- Keeps a drone's battery from sliding along its tray.
- The gap to fill is 37.6 mm, between the battery's end and the tray's upright end wall.
- The battery is 112 mm wide and 43 mm high. It stands 3 mm above the tray's floor, and its edges are rounded by 4 mm.
- Two M4 screw heads stand out of the end wall near its middle. Their lowest points are 18.5 mm above the floor.
- Load: the 1.29 kg battery at 3 g, 38 N.
- The battery is changed after every flight, and its wrapping must not be cut or rubbed through.
- 120 a year.

A hard stop could wear the battery's wrapping, and a bent bracket would need screws. A block of firm foam fills the gap and gives a little when the battery is pushed in. Tape holds it to the tray, so it stays there when the battery comes out.

It is cut from 12 mm sheet as a rectangle of 37.6 x 60 mm with 3 mm corners. Lying flat, the sheet's thickness becomes the block's height. Set about 6 mm above the floor, it ends just under the screw heads and still meets the flat part of the battery's end, above the rounded edge.

Between the rounded corners, that leaves a contact of roughly 54 x 11 mm. The 38 N then presses the foam with only 0.06 MPa.

The part in CadQuery (millimetres):

```python
"""Pack stop. x = 0 is the inner face of the tray's end wall; z = 0 is the block's underside, 5.8 above the tray's floor."""

import cadquery as cq

TRAY_HALF = 96
TRAY_T = 1.2
STOP_W = 60
PACK = (146, 112, 43)
PAD = (100, 12, 3)
PACK_X = TRAY_T + 2 * PAD[2] + PACK[0] / 2 - TRAY_HALF

STOP_L = TRAY_HALF - TRAY_T - PACK_X - PACK[0] / 2  # a foam block fills the tray beyond the pack

stop = (
    cq.Workplane("XY", origin=(-STOP_L, 0, 0))
    .box(STOP_L, STOP_W, PAD[1], centered=(False, True, False))
    .edges("|Z")
    .fillet(3)
)

result = stop
```
